A drone's drilling table has a bridge of two tubes that travels along two side rails. This part, one a year, joins the bridge to the left rail. Datum: the rail's axis at mid-bridge, x along the rail, y inboard. It slides on the 20 mm rail on two flanged bushes (23 mm outside, 21.5 long, flange 1.5); the rail's stops leave 175 mm over the flanges. The bridge tubes, 20 mm, lie at x ±72, 28 mm up, and end 8 mm outboard of the rail. On the rear one, a carriage stop needs a backing face at y 130.5. The rail's belt, 10 mm wide, is gripped at y 32, 47 mm up, by two clamps 28 mm apart, each with two M3 screws 19 mm apart. A servo (28.5 wide, 34 deep, from 11.25 above its shaft to 35.25 below; M2.5 threads in both flanks, 4 below the shaft and 11 behind the front, and 28 below and 23 behind) drives a second belt at x 74.5, on a shaft along x at y 65, 53 mm up; its front face is at x 53.5, and an 8 by 16 by 5 bearing starts at x 83. A 4 mm lead is tied upright at x 38, 52 mm up. Drilling presses down with 111 N; the belts pull up to 170 and 85 N.

The stops allow 172 mm of body between the bush flanges, and I use all of it: the further apart the bushes, the less the bridge can cock on its rail. PA12 printed in powder suits a single piece with this many seats.

- Powder printing doesn't hold a press fit, so the two bush seats are printed at 22.5 mm and reamed in line to 23 mm H7. Printed at 23 mm, they would leave the reamer no sure stock, and a seat that came out large would hold its bush loosely. Between them the bore opens to 23.6 mm to clear the reamer.
- The bridge tubes are bonded into closed sockets. The front one ends at y 50; the rear one runs on to 130.5, where its end face backs the carriage stop.
- Three 4 mm webs carry the belt's pad out from the sleeve. A channel 0.63 mm deep takes the belt up to the roots of its teeth, and four heat-set inserts take the clamp screws.
- The servo sits between sprung cheeks, with a bearing post beyond its pulley, so the servo's own bearing is spared most of the belt's pull.
- An upright post with two holes takes the lead's tie.

The part in build123d (millimetres):

```python
"""Bridge end left. Carries the y servo and the bearing beside its pulley."""

import math
from build123d import *

BOND = 0.3  # play of a tube in a bonded socket
SEAT = 0.3  # play of a pin or bearing that is bonded into a printed seat, in line with its shaft
PINCH_SLIT_L = 20
WALL, LEAD_IN = 3.5, 0.6  # of a printed sleeve; chamfer at the mouth of a seat
CLEAR = {2: 2.4, 2.5: 2.9, 3: 3.4, 4: 4.5}  # clearance holes
INSERT_D, INSERT_L = {3: 4, 4: 5.6}, {3: 4, 4: 8}  # heat-set inserts: hole and length
STRAP_PITCH = 10.6
ANCHOR_T = 8
ANCHOR_W = 18
LOOP_D = 4
SIDE_Y = 365
RAIL_D = 20
RAIL_Z = 417
RAIL_SLEEVE_D = RAIL_D + 2 * WALL
TABLE_Y = 175
BRIDGE_Z, BRIDGE_X, BRIDGE_PAST, BRIDGE_SOCKET = 445, 72, 8, 50
BRIDGE_END_L, CARRIAGE_L, RUNNER_D = 172, 110, 30
RAIL_BUSH = (20, 23, 21.5, 30, 1.5)
REAM = 0.5  # a bush's seat is printed this much under size, as stock for the reamer
BUFFER_T = 3
REAR_BRIDGE_SOCKET = SIDE_Y - TABLE_Y - CARRIAGE_L / 2 - RAIL_BUSH[4] - BUFFER_T  # its end stops the carriage
LOOP_X = 38
LOOP_UP = 52
BELT_Z = 470
BELT_W = 10
BELT_PITCH = 2
BELT_BACK = 0.38
BELT_LAND = 0.25
PULLEY_TEETH = 20
PULLEY_R = PULLEY_TEETH * BELT_PITCH / (2 * math.pi)
X_BELT_IN = 32
Y_BELT_X = 74.5
Y_PULLEY = -300
PAD_Z = BELT_Z - PULLEY_R + BELT_LAND
GRIP_L = 18.5
GRIP_W = 26
GRIP_BOLT = 9.5
GRIP_AT = 14
SERVO_W = 28.5
SERVO_L = 46.5
SERVO_H = 34
SERVO_NOSE = 11.25
HORN_T = 2
SERVO_HOLES = [(-4, -11), (-28, -23)]  # M2.5 in each flank: from the output axis, and behind the front
CHEEK, CHEEK_PAD, HORN_TO_BELT = 3.5, (7, 0.5), 19  # a cheek touches the servo with a pad round each screw, and springs to its width
OUTBOARD, OUTBOARD_D, OUTBOARD_SHOULDER = HORN_T + HORN_TO_BELT + 8.5, 22, 1.3  # a bearing beyond each driven pulley takes two thirds of the belt's pull off the servo
SHAFT_BEARING = (8, 16, 5)
UP = (Align.CENTER, Align.CENTER, Align.MIN)
X, Y, Z = Vector(1, 0, 0), Vector(0, 1, 0), Vector(0, 0, 1)


def frame(origin=(0, 0, 0), z=Z, x=None):
    """A place: its origin, and where its z and x axes point."""
    return Location(Plane(origin, z_dir=z, x_dir=x or (Y if abs(Vector(z).X) > 0.9 else X)))


def rod(d, start, end, mode=Mode.ADD):
    """A round boss from one point to another."""
    way = Vector(end) - Vector(start)
    with Locations(Plane(start, z_dir=way)):
        Cylinder(d / 2, way.length, align=UP, mode=mode)


def bore(d, start, end):
    rod(d, start, end, Mode.SUBTRACT)


def lead_in(d, mouth, inward):
    with Locations(Plane(mouth, z_dir=inward)):
        Cone(d / 2 + LEAD_IN, d / 2, LEAD_IN, align=UP, mode=Mode.SUBTRACT)


def seat(d, floor, mouth, through=False):
    """A bore with a lead-in at its mouth, or at both ends."""
    bore(d, floor, mouth)
    lead_in(d, mouth, Vector(floor) - Vector(mouth))
    if through:
        lead_in(d, floor, Vector(mouth) - Vector(floor))


def block(low, high, r=0, along=Z, mode=Mode.ADD):
    """A block between two corners; its edges along one axis are rounded."""
    size = Vector([abs(v) for v in Vector(high) - Vector(low)])
    plane = Plane(frame((Vector(low) + Vector(high)) / 2 - along * size.dot(along) / 2, along))
    w, h = abs(size.dot(plane.x_dir)), abs(size.dot(plane.y_dir))
    with BuildSketch(plane) as outline:
        RectangleRounded(w, h, r) if r else Rectangle(w, h)
    extrude(outline.sketch, amount=size.dot(along), mode=mode)


def web(plane, points, thickness):
    """A flat rib, centred on the plane."""
    with BuildSketch(plane.offset(-thickness / 2)) as outline:
        Polygon(*points, align=None)
    extrude(outline.sketch, amount=thickness, dir=plane.z_dir)


def strap_holes(at):
    """Two holes through an anchor whose face is the place's z = 0; the lead runs along its x."""
    with Locations(*(at * Pos(0, s * STRAP_PITCH / 2, -ANCHOR_T / 2) for s in (-1, 1))):
        Cylinder(CLEAR[3] / 2, ANCHOR_T, mode=Mode.SUBTRACT)


def insert_hole(d, mouth, inward):
    bore(INSERT_D[d], mouth, Vector(mouth) + inward * (INSERT_L[d] + 1.5))


def both_ways(x, y):
    return [(i * x, j * y) for i in (-1, 1) for j in (-1, 1)]


def servo_screws(at):
    """Places of the four screws that hold a servo in its cradle."""
    return [at * frame((s * (SERVO_W / 2 + CHEEK), y, z), s * X) for s in (-1, 1) for y, z in SERVO_HOLES]


def servo_cradle(at, floor=4):
    """Two cheeks and a floor for the servo at this place; the floor lies under the end away from its horn."""
    tail = SERVO_NOSE - SERVO_L
    with Locations(at * Pos(0, (tail - floor + SERVO_NOSE) / 2, -SERVO_H / 2)):
        Box(SERVO_W + 2 * CHEEK, SERVO_L + floor, SERVO_H)
    servo_room(at)


def servo_room(at):
    with Locations(at * Pos(0, SERVO_NOSE - SERVO_L / 2 + 0.4, -SERVO_H / 2)):
        Box(SERVO_W + 2 * CHEEK_PAD[1], SERVO_L + 1.6, SERVO_H + 0.8, mode=Mode.SUBTRACT)
    with Locations(*(place * Pos(0, 0, -CHEEK) for place in servo_screws(at))):
        Cylinder(CHEEK_PAD[0] / 2, 2 * CHEEK_PAD[1], align=UP)
    with Locations(*servo_screws(at)):
        Cylinder(CLEAR[2.5] / 2, 2 * CHEEK + 1, mode=Mode.SUBTRACT)


def outboard_post(at, foot):
    """A seat for the bearing beyond the pulley of the servo at this place, on a post that reaches so far down."""
    near, far = ((at * Pos(0, 0, z)).position for z in (OUTBOARD - OUTBOARD_SHOULDER, OUTBOARD + SHAFT_BEARING[2]))
    rod(OUTBOARD_D, near, far)
    with Locations(at * Pos(0, -foot / 2, OUTBOARD - OUTBOARD_SHOULDER)):
        Box(OUTBOARD_D - 2, foot, OUTBOARD_SHOULDER + SHAFT_BEARING[2], align=UP)
    bore(SHAFT_BEARING[1] - 2.5, near, far)
    seat(SHAFT_BEARING[1] + SEAT, (at * Pos(0, 0, OUTBOARD)).position, far)


def belt_pad(at):
    """A seat for two belt clamps: the belt runs along the place's x, in a channel as deep as its back is thick."""
    with Locations(at * Pos(0, 0, -3.5)):
        Box(2 * GRIP_AT + GRIP_L + 4, GRIP_W + 2, 7)
    with Locations(at):
        Box(100, BELT_W + 0.6, 2 * (BELT_BACK + BELT_LAND), mode=Mode.SUBTRACT)
    for x, y in both_ways(GRIP_AT, GRIP_BOLT):
        insert_hole(3, (at * Pos(x, y, 0)).position, -Z)


def runner(start, end):
    """Seats for a flanged bush at both ends of a sleeve, as printed; they are reamed in line to 23 H7."""
    way = (Vector(end) - Vector(start)).normalized()
    seat(RAIL_BUSH[1] - REAM, start, end, through=True)
    bore(RAIL_BUSH[1] + 0.6, Vector(start) + way * RAIL_BUSH[2], Vector(end) - way * RAIL_BUSH[2])


BELT_UP = BELT_Z - RAIL_Z
BRIDGE_UP = BRIDGE_Z - RAIL_Z
BRIDGE_SOCKETS = [(-BRIDGE_X, BRIDGE_SOCKET), (BRIDGE_X, REAR_BRIDGE_SOCKET)]
Y_SERVO = frame((Y_BELT_X - HORN_TO_BELT - HORN_T, Y_PULLEY + SIDE_Y, BELT_UP), X, Y)
LOOP_ANCHOR = frame((LOOP_X - LOOP_D / 2, 0, LOOP_UP), X, -Z)


def bridge_end(inward):
    """A sleeve on the rail, two sockets for the bridge tubes, a shelf for the belt, and a post for the lead's tie."""
    rod(RUNNER_D, -X * BRIDGE_END_L / 2, X * BRIDGE_END_L / 2)
    for x, length in BRIDGE_SOCKETS:
        rod(RAIL_SLEEVE_D, (x, -inward * (BRIDGE_PAST + 3), BRIDGE_UP), (x, inward * length, BRIDGE_UP))
        block((x - 10, -9, 0), (x + 10, 9, BRIDGE_UP), 3)
        web(Plane.YZ.offset(x), [(0, -6), (inward * (BRIDGE_SOCKET - 4), BRIDGE_UP - 12), (0, BRIDGE_UP)], 5)
    for x in (-20, 0, 20):
        web(Plane.YZ.offset(x), [(0, 5), (inward * 12, 5), (inward * (X_BELT_IN + 12), PAD_Z - RAIL_Z - 6), (inward * (X_BELT_IN - 13), PAD_Z - RAIL_Z - 6)], 4)
    belt_pad(Pos(0, inward * X_BELT_IN, PAD_Z - RAIL_Z))
    block((LOOP_ANCHOR.position.X - ANCHOR_T, -ANCHOR_W / 2, 0), (LOOP_ANCHOR.position.X, ANCHOR_W / 2, LOOP_UP + 6), 4, X)
    strap_holes(LOOP_ANCHOR)


def bridge_end_seats(inward, play):
    runner(-X * BRIDGE_END_L / 2, X * BRIDGE_END_L / 2)
    for x, length in BRIDGE_SOCKETS:
        seat(RAIL_D + play, (x, 0, BRIDGE_UP), (x, inward * length, BRIDGE_UP))
        bore(RAIL_D + BOND, (x, -inward * BRIDGE_PAST, BRIDGE_UP), (x, inward * (length - PINCH_SLIT_L + 2), BRIDGE_UP))


with BuildPart() as end:
    bridge_end(1)
    y = Y_SERVO.position.Y
    block((Y_SERVO.position.X - 2, y - 14, BRIDGE_UP - 14), (BRIDGE_X, y + 14, BRIDGE_UP + 6))
    block((18.5, X_BELT_IN + 10, PAD_Z - RAIL_Z - 12), (24, y - 15, PAD_Z - RAIL_Z - 5))
    servo_cradle(Y_SERVO)
    outboard_post(Y_SERVO, BELT_UP - BRIDGE_UP + 4)
    bridge_end_seats(1, BOND)

result = end.part
```
